- Bottom of a three-bay workbench body, and its lower front rail. 300 a year.
- Datum: bench middle, top of the floor; x right, y rearward, in mm.
- End panels' inner faces at x = ±730.8. Their corner posts start at x = ±702, with front slots 16.2 x 1.4 centred at y = -224.4, 22 down.
- Drawer fronts stand at y = -225, the back sheet at y = 235.
- Tabs 16 x 1.2 from above: partitions at x = ±242.9, y = -177 and 215; slide carriers at x = ±691.1, y = -160 and 128.
- Door hinge bush, 8 diameter, at (-214, -216). Door stop tab, 26 x 3, at (-150, -202).
- A stiffening channel, 1,458.6 long and 42.6 wide, lies underneath along y = 0.
- Up to 68 of depth below is free.
- Each partition puts about 240 N on the front edge.

The front edge has to work as a beam between the posts, so the sheet turns down 44 mm there and back 20 mm. With 240 N from each partition, 459 mm from the post, the bending stress is about 80 MPa. The rear edge is folded alike and gives the back sheet a face to be welded to.

The material is 1.2 mm DC01 steel, laser cut, folded, welded and coated black. End flanges 20 mm deep fit between the posts and lap the end panels. Front tabs enter the posts' slots.

All slots for the lower tabs of partitions and carriers are cut in this one sheet with 0.2 mm of play. They set the width between the drawer slides, so no welding jig has to. The hinge and stop holes are cut in the same pass, which ties the door's pivot to its stop.

The model, in FreeCAD:

```python
"""Floor. Its top lies on z = 0; its front flange is the bottom rail."""

import FreeCAD as App
import Part
from FreeCAD import Vector

T = 1.2  # body, fronts and door
FLANGE = 20  # usual flange
TAB, TAB_OUT, TAB_PLAY = 16, T + 1, 0.2  # tabs in slots locate the body's pieces for welding
FRONT_W = 464
GAP = 3
BAY = FRONT_W + GAP
OPENING = 3 * BAY + GAP  # between the posts
POST, BODY_D = 30, 470
BODY_W = OPENING + 2 * POST
FRONT_Y = -BODY_D / 2 + 10  # fronts and rails stand back from the posts
FLOOR_H = 44
RAIL_D = 28  # from the fronts to the partitions; the lock's cam passes 1 behind their flange
WALL_Y = FRONT_Y + RAIL_D
CLEAR_W = BAY - FLANGE  # between the faces that carry a pair of slides
BETWEEN_POSTS = BODY_D - 2 * POST - 4  # length of the flanges that lie between two posts
WALL_X = BAY - CLEAR_W / 2  # the partitions' faces
WALL_D = BODY_D / 2 - WALL_Y
WALL_MID, WALL_TAB_Y = WALL_Y + WALL_D / 2, WALL_D / 2 - FLANGE  # their middle, and from there to their tabs
PLATE_T = 3
OUTER_HOLES = (37, 165, 325)
SLIDE_Y = WALL_Y
DOOR_D = 20
PIVOT_IN, PIVOT_BACK = 18, 9  # from the door's edge and face
BUSH_D = 8
STOP_TAB = 26
STOP_X = 64
STOP_Y = DOOR_D - PIVOT_BACK + 1.5 + PLATE_T  # its rear face
CARRIER_YS = [SLIDE_Y + back for back in OUTER_HOLES[::2]]
PIVOT_X, PIVOT_Y = PIVOT_IN - FRONT_W / 2, FRONT_Y + PIVOT_BACK
STOP_AT = (PIVOT_X + STOP_X, PIVOT_Y + STOP_Y - PLATE_T / 2)

rear, end = BODY_D / 2, BODY_W / 2 - T
depth, mid_y = rear - FRONT_Y, (rear + FRONT_Y) / 2


def box(length, width, height, x, y, z):
    """Box centred on x and y, standing on z."""
    return Part.makeBox(length, width, height, Vector(x - length / 2, y - width / 2, z))


def round_along_x(shape, radius):
    """Fillet all edges that run along X."""
    return shape.makeFillet(radius, [e for e in shape.Edges if e.BoundBox.XLength > 1])


def round_top_ends(shape, radius):
    """Fillet the top edges that run along Y."""
    middle = shape.BoundBox.Center.z
    edges = [e for e in shape.Edges if e.BoundBox.YLength > 1 and e.CenterOfMass.z > middle]
    return shape.makeFillet(radius, edges)


# front and rear flanges, with their lips turned inward
inside = round_along_x(box(OPENING, depth - 2 * T, FLOOR_H - 2 * T, 0, mid_y, T - FLOOR_H), T)
between_lips = box(OPENING, depth - 2 * FLANGE, FLOOR_H / 2, 0, mid_y, -FLOOR_H)
floor = round_along_x(box(OPENING, depth, FLOOR_H, 0, mid_y, -FLOOR_H), 2 * T)
floor = floor.cut(inside).cut(between_lips)

# end flanges
under = round_top_ends(box(2 * (end - T), BETWEEN_POSTS, FLANGE - T, 0, 0, -FLANGE), T)
ends = round_top_ends(box(2 * end, BETWEEN_POSTS, FLANGE, 0, 0, -FLANGE), 2 * T)
ends = ends.cut(under)

# tabs, into the posts
tabs = box(OPENING + 2 * TAB_OUT, T, TAB, 0, FRONT_Y + T / 2, -FLOOR_H / 2 - TAB / 2)
floor = floor.fuse(ends).fuse(tabs)

# the slots of partitions and carriers set the width between the slides
slots = [
    box(T + TAB_PLAY, TAB + TAB_PLAY, T, x, y, -T)
    for x, y in
    [(s * (WALL_X - T / 2), WALL_MID + k * WALL_TAB_Y) for s in (-1, 1) for k in (-1, 1)]
    + [(s * (WALL_X + CLEAR_W + T / 2), y) for s in (-1, 1) for y in CARRIER_YS]
]

# for a hinge bush and a door stop, alike in floor and cross rail
hinge_holes = [
    Part.makeCylinder((BUSH_D + TAB_PLAY) / 2, T, Vector(PIVOT_X, PIVOT_Y, -T)),
    box(STOP_TAB + TAB_PLAY, PLATE_T + TAB_PLAY, T, *STOP_AT, -T),
]

result = floor.cut(slots + hinge_holes).removeSplitter()
Part.show(result)
```
